Push-pull linkages on an outdoor servo need an output arm that works to both sides of the shaft, with 1.3 mm wire rods hooked in at radii between about 12 and 25 mm. It fits a 25-tooth spline, module 0.22 and 5.9 mm across, whose tip stands 4.3 mm above the fixed case boss, and is held by an M3 x 5 screw with a 5.6 mm head. The shaft can stall at 2.63 N m, all of it on one rod; 200,000 arms are needed a year.

PA6-GF30, injection moulded, forms the fine spline socket and all the holes in one shot. The mould parts at the flat side.

Two tapered arms reach 27.2 mm each way, with five 1.4 mm holes a side from 11.8 to 24.5 mm. Stall on the outermost hole pulls with 2.63 / 0.0245 = 107 N and bends the 2.2 mm plate to about 50 MPa beside the hub. The arms are therefore widest there, and ribs along their edges, 1.2 mm high at the middle, fade out towards 11.5 mm, as the bending falls.

The hub is 8.8 mm across and 5.2 high. Its socket takes 2.8 mm of the spline, which leaves 1.5 mm above the case boss. Each groove is 0.015 mm narrower than its tooth, so the arm pushes on without play. The screw's head sinks 0.9 mm into the flat side and clamps the socket's floor against the shaft's tip.

The model, in FreeCAD:

```python
"""Double horn, drawn upside down: its flat outer side lies at z = 0, and the hub, which faces the case in use, points up."""

import math
import FreeCAD as App
import Part
from FreeCAD import Vector

EDGE_R = 0.4
# 25T servo spline
SPLINE_MODULE, SPLINE_TEETH, SPLINE_SHIFT, SPLINE_BACKLASH, SPLINE_ANGLE = 0.22, 25, 0.2, 0.03, 30
HORN_T, HUB_D, HUB_H, HORN_HOLE, HORN_DRAFT = 2.2, 8.8, 5.2, 1.4, 1
SOCKET_DEPTH, SOCKET_MAJOR, SOCKET_MINOR, SOCKET_GRIP = 2.8, 5.95, 5.3, 0.015  # a push fit on the 25T spline: each groove is narrower than its tooth
HEAD_SEAT_D, HEAD_SEAT_H = 6.2, 0.9
ARM_SCREW_HOLE = 4
EDGE_RIB_W, EDGE_RIB_H, EDGE_RIB_L = 0.9, 1.2, 11.5
ARM_COUNT, ARM_ROOT_R, ARM_TIP_X, ARM_TIP_R = 2, 5.8, 23.7, 3.5
ARM_HOLES = (11.8, 15.1, 18.5, 21.5, 24.5)
DOUBLE_BASE_D = 12.6
EJECTOR_D, EJECTOR_H, EJECTOR_R = 2.4, 0.1, 7.8


def polar(radius, angle, z=0):
    return Vector(radius * math.cos(angle), radius * math.sin(angle), z)


def turned(*points):
    """Round piece from the (diameter, z) corners of its half section."""
    corners = [Vector(d / 2, 0, z) for d, z in points]
    half = Part.Face(Part.makePolygon(corners + corners[:1]))
    return half.revolve(Vector(0, 0, 0), Vector(0, 0, 1), 360)


def half_tooth(radius, backlash):
    """Half the angle that a spline tooth takes at this radius."""
    pressure, pitch_r = math.radians(SPLINE_ANGLE), SPLINE_MODULE * SPLINE_TEETH / 2
    here = math.acos(min(1, pitch_r * math.cos(pressure) / radius))
    at_pitch = (math.pi / 2 + 2 * SPLINE_SHIFT * math.tan(pressure)) / SPLINE_TEETH - backlash / (2 * pitch_r)
    return at_pitch + (math.tan(pressure) - pressure) - (math.tan(here) - here)


def arms_outline(z, inset=0):
    """Tapered arms around the hub: arcs and their tangents."""
    lean = math.acos((ARM_ROOT_R - ARM_TIP_R) / ARM_TIP_X)
    root_r, tip_r = ARM_ROOT_R - inset, ARM_TIP_R - inset
    pitch = 2 * math.pi / ARM_COUNT
    edges = []
    for k in range(ARM_COUNT):
        turn = k * pitch
        tip = polar(ARM_TIP_X, turn, z)
        root_1, root_2 = polar(root_r, turn - lean, z), polar(root_r, turn + lean, z)
        tip_1, tip_2 = tip + polar(tip_r, turn - lean), tip + polar(tip_r, turn + lean)
        edges += [
            Part.LineSegment(root_1, tip_1).toShape(),
            Part.Arc(tip_1, tip + polar(tip_r, turn), tip_2).toShape(),
            Part.LineSegment(tip_2, root_2).toShape(),
            Part.Arc(root_2, polar(root_r, turn + pitch / 2, z), polar(root_r, turn + pitch - lean, z)).toShape(),
        ]
    return Part.Wire(edges)


def spline_socket():
    """The spline's own flanks, with its teeth thinned by the grip."""
    z = HUB_H - SOCKET_DEPTH
    minor, major = SOCKET_MINOR / 2, SOCKET_MAJOR / 2
    middle = (minor + major) / 2
    foot, mid, tip = [half_tooth(r, SPLINE_BACKLASH + SOCKET_GRIP) for r in (minor, middle, major)]
    step = 2 * math.pi / SPLINE_TEETH
    edges = []
    for k in range(SPLINE_TEETH):
        a = k * step  # a tooth stands on +X
        edges += [
            Part.Arc(polar(minor, a - foot, z), polar(middle, a - mid, z), polar(major, a - tip, z)).toShape(),
            Part.Arc(polar(major, a - tip, z), polar(major, a, z), polar(major, a + tip, z)).toShape(),
            Part.Arc(polar(major, a + tip, z), polar(middle, a + mid, z), polar(minor, a + foot, z)).toShape(),
            Part.Arc(polar(minor, a + foot, z), polar(minor, a + step / 2, z), polar(minor, a + step - foot, z)).toShape(),
        ]
    return Part.Face(Part.Wire(edges)).extrude(Vector(0, 0, SOCKET_DEPTH))


# Plate
draft = math.tan(math.radians(HORN_DRAFT))
arms = Part.makeLoft([arms_outline(0), arms_outline(HORN_T, HORN_T * draft)], True, True)
base = Part.makeCone(DOUBLE_BASE_D / 2, DOUBLE_BASE_D / 2 - HORN_T * draft, HORN_T)
part = arms.fuse(base).removeSplitter()

# A rib along each edge of the arms, sloping down from the hub
rib_room = Vector(0, 0, EDGE_RIB_H + 1)
ribs = Part.Face(arms_outline(HORN_T, 0.1)).extrude(rib_room)
ribs = ribs.cut(Part.Face(arms_outline(HORN_T, 0.1 + EDGE_RIB_W)).extrude(rib_room))
side_view = Part.Face(Part.makePolygon([
    Vector(-EDGE_RIB_L, -HUB_D, HORN_T),
    Vector(EDGE_RIB_L, -HUB_D, HORN_T),
    Vector(EDGE_RIB_L, -HUB_D, HORN_T + 0.1),
    Vector(0, -HUB_D, HORN_T + EDGE_RIB_H),
    Vector(-EDGE_RIB_L, -HUB_D, HORN_T + 0.1),
    Vector(-EDGE_RIB_L, -HUB_D, HORN_T),
]))
ribs = ribs.common(side_view.extrude(Vector(0, 2 * HUB_D, 0)))
part = part.fuse(ribs).removeSplitter()
part = part.fuse(Part.makeCylinder(ARM_ROOT_R - 0.5, EDGE_RIB_H / 2, Vector(0, 0, HORN_T))).removeSplitter()

# The print of an ejector pin between the ribs
part = part.cut([
    Part.makeCylinder(EJECTOR_D / 2, EJECTOR_H, polar(EJECTOR_R, 2 * math.pi * k / ARM_COUNT, HORN_T - EJECTOR_H))
    for k in range(ARM_COUNT)
])

# Splined hub
hub_h = HUB_H - HORN_T
hub = Part.makeCone(HUB_D / 2, HUB_D / 2 - hub_h * draft, hub_h, Vector(0, 0, HORN_T))
hub = hub.makeFillet(EDGE_R, [e for e in hub.Edges if abs(e.CenterOfMass.z - HUB_H) < 1e-4])
part = part.fuse(hub).removeSplitter()
part = part.cut(spline_socket())
part = part.cut(turned(
    (0, 0), (HEAD_SEAT_D + 0.1, 0), (HEAD_SEAT_D, HEAD_SEAT_H), (ARM_SCREW_HOLE, HEAD_SEAT_H),
    (ARM_SCREW_HOLE, HUB_H - 0.5), (SOCKET_MINOR - 0.2, HUB_H - 0.5), (SOCKET_MAJOR + 0.25, HUB_H), (0, HUB_H),
))

# Linkage holes
part = part.cut([
    Part.makeCylinder(HORN_HOLE / 2, HORN_T, polar(r, 2 * math.pi * k / ARM_COUNT))
    for k in range(ARM_COUNT) for r in ARM_HOLES
])

result = part
Part.show(result)
```
